This ring covers the end stops of a small swivel drive and carries its sensor holder. Datum: front face on the stop plate, z rearward.

- Plate: centring ridge Ø21.56 × 1; dowel Ø2.5, 2.35 proud, R12.6, 205°.
- Inside, stops and lever move out to R10.6 up to z 5.4. Screw heads reach z 7.3 within R7.7.
- Rear face at z 11.7, where a plastic sensor ring lies.
- A sensor cap's collar, Ø19.3 × 3.8, turns in the rear end, no higher than that face. An M3 × 5 set screw at 295° clamps it radially and must not stand out.
- Two M2 × 16 screws, R12.5, 45° and 225°, hold the ring to the drive and reach 3.1 mm past the plate, which is 3.3 thick. Their heads, Ø3.8 × 1.4, stay below the rear face.
- Two M2 screws enter up to 3.4 from behind, R12.5, 135° and 315°.
- Outside at most Ø29.8. It rides on an arm, so keep it light.
- 5,000 a year.

Everything here is round about one axis, so it is turned from 6061-T6 bar, which also keeps it light, then notched, drilled and anodised.

The front bore is Ø21.6, 0.04 over the plate's ridge, and 5.9 deep, which clears the lever by 0.5 mm. An inner wall 1.9 mm thick follows. Its Ø16.7 opening lets the screw heads stand up into it, and its rear side is the seat for the collar. The seat is Ø19.45 × 3.9, so the collar can turn until it is clamped.

The set screw is 2.2 mm from the rear face, in a wall about 5 mm thick, and so ends flush with the outside.

The two long screws' heads lie in notches 2.1 deep, open to the outside. That leaves 16 − 9.6 − 3.3 = 3.1 mm of screw beyond the plate. The dowel's hole is 2.55, free enough to slide on.

CAD program (FreeCAD, mm):

```python
"""Stop ring."""

import math

import FreeCAD as App
import Part
from FreeCAD import Vector

EDGE = 0.2  # broken edges
SEAM = 0.1  # edges where the round sections meet
LEAD = 0.3  # lead-in chamfers
POINT = 118  # degrees, of drills
M2, M2_PITCH, M2_CLEAR = 2, 0.4, 2.2
M3 = 3
SINK = 0.2  # countersink beyond a thread
RUN_OUT = 2  # pitches drilled beyond a blind thread
BODY_D = 29.4
SCREW_R = 12.5
KIT_ANGLES = (45, 225)
DOWEL_R = 12.6
DOWEL_ANGLE = 205
DOWEL_HOLE = 2.55
DOWEL_DEPTH = 2.8
RING_L, NOTCH_W, NOTCH_H = 11.7, 4.4, 2.1
RING_BORE, RING_WALL, RING_PASS = 21.6, 5.8, 16.7
CAP_SEAT_D, CAP_SEAT_H = 19.45, 3.9
SET_SCREW_ANGLE, SET_SCREW_DEPTH = 295, 2.2  # clamps the sensor cap, at 0.1 N m
CLIP_ANGLES = (135, 315)
CLIP_THREAD = 4.4

X, Z = Vector(1, 0, 0), Vector(0, 0, 1)


def around(radius, angles, z=0):
    """Places on a circle about the axis, each with its x pointing outward."""
    turns = [App.Rotation(Z, angle) for angle in angles]
    return [App.Placement(turn.multVec(Vector(radius, 0, z)), turn) for turn in turns]


def put(shape, places):
    """Copies of a shape at the places."""
    return [shape.transformed(place.toMatrix()) for place in places]


def revolved(*corners):
    """Solid of revolution about the z axis, from (diameter, z) corners."""
    points = [Vector(d / 2, 0, z) for d, z in corners]
    return Part.Face(Part.makePolygon(points + points[:1])).revolve(Vector(), Z, 360)


def tip_of(d):
    """Length of a drill's point."""
    return d / 2 / math.tan(math.radians(POINT / 2))


def drilled(d, depth):
    """A blind hole with the drill's point, from z = 0 downward."""
    return revolved((0, 0), (d, 0), (d, -depth), (0, -depth - tip_of(d)))


def tapped(d, pitch, depth):
    """A blind, countersunk thread from z = 0 downward; its core hole ends in a drill's point."""
    core, floor = d - pitch, -depth - RUN_OUT * pitch
    return revolved((0, 0), (d + 2 * SINK, 0), (d, -SINK), (d, -depth), (core, -depth), (core, floor),
                    (0, floor - tip_of(core)))


def screw_pockets(angles, width, z, height):
    """Pockets for screw heads, open to the outside, from z upward."""
    r = width / 2
    end = Part.Arc(Vector(0, r, 0), Vector(-r, 0, 0), Vector(0, -r, 0)).toShape()
    sides = Part.makePolygon([Vector(0, -r, 0), Vector(width, -r, 0), Vector(width, r, 0), Vector(0, r, 0)])
    pocket = Part.Face(Part.Wire([end] + sides.Edges)).extrude(Vector(0, 0, height))
    return put(pocket, around(SCREW_R, angles, z))


wall, seat = RING_L - RING_WALL, RING_L - CAP_SEAT_H
ring = revolved((RING_BORE + 2 * EDGE, 0), (BODY_D - 2 * SEAM, 0), (BODY_D, SEAM),
                (BODY_D, RING_L - SEAM), (BODY_D - 2 * SEAM, RING_L),
                (CAP_SEAT_D + 2 * LEAD, RING_L), (CAP_SEAT_D, RING_L - LEAD), (CAP_SEAT_D, seat), (RING_PASS, seat),
                (RING_PASS, wall), (RING_BORE, wall), (RING_BORE, EDGE))
# start the round faces at a pocket, so that their seam doesn't split the top chamfer
ring = ring.rotated(Vector(), Z, KIT_ANGLES[0])

ring = ring.cut(screw_pockets(KIT_ANGLES, NOTCH_W, RING_L - NOTCH_H, NOTCH_H))
ring = ring.cut(put(Part.makeCylinder(M2_CLEAR / 2, RING_L), around(SCREW_R, KIT_ANGLES)))
ring = ring.cut(put(tapped(M2, M2_PITCH, CLIP_THREAD), around(SCREW_R, CLIP_ANGLES, RING_L)))

upside_down = App.Placement(Vector(), App.Rotation(X, 180))
ring = ring.cut(put(drilled(DOWEL_HOLE, DOWEL_DEPTH),
                    [place * upside_down for place in around(DOWEL_R, [DOWEL_ANGLE])]))

set_screw = Part.makeCylinder(M3 / 2, (BODY_D - RING_PASS) / 2, Vector(), -X)
ring = ring.cut(put(set_screw, around(BODY_D / 2, [SET_SCREW_ANGLE], RING_L - SET_SCREW_DEPTH)))

result = ring
Part.show(result)
```
